A toothed belt drives the hook of a lid-opening robot. Its driven pulley has a guide rim on one side only, so that the belt can be slipped on from the other. Design the rim that closes the open side.

Take the pulley's open end as datum. The shaft is 25 mm in diameter and carries on past it, with a groove 1.3 mm wide that starts 2 mm out, for a flat snap ring 1.2 mm thick. The snap ring reaches to 27.7 mm diameter. The belt's back runs at a radius of 23.4 mm.

The pulley turns at up to 2,400 rpm in both directions. Side force is only what a slightly misaligned belt gives. The space is closed and clean. 100 a year.

A flat washer does the whole job: it guides the belt, and the snap ring holds washer and pulley together. It goes on after the belt.

The outside is 50 mm, so the rim stands 1.6 mm above the belt's back and the belt cannot climb over. The bore is 25.2 mm, which slides over the shaft yet leaves 1.25 mm of radial overlap under the snap ring. The thickness of 2 mm fills the space up to the groove. The snap ring has only 0.1 mm of play there, and stock sheet can run thicker than that allows, which would keep the ring out of its groove. So the sheet is measured before it is cut: 1.85 to 2.0 mm, which leaves room for the zinc.

I use S235 sheet, laser-cut. Steel at 2 mm stays flat under a light side force. The blanks are tumbled, because a sharp laser edge would wear the belt's side, and then zinc plated against rust.

The model, in CadQuery:

```python
"""Hook pulley flange. It lies on the pulley's open end at z = 0; PULLEY_TOP and the snap ring's z count from the pulley's other end."""

import cadquery as cq

END_GAP = 0.5  # the pulley is so much longer than PULLEY_SEAT
WAVE_SHAFT = 25
PULLEY_SEAT, PULLEY_FLANGE = 18, 50  # the washer that holds each pulley is its second flange
PULLEY_TOP = PULLEY_SEAT + END_GAP
WAVE_SNAP_Z = PULLEY_TOP + 2
bore = WAVE_SHAFT + 0.2
outside = PULLEY_FLANGE
width = WAVE_SNAP_Z - PULLEY_TOP

result = cq.Workplane("XY").circle(outside / 2).circle(bore / 2).extrude(width)
```
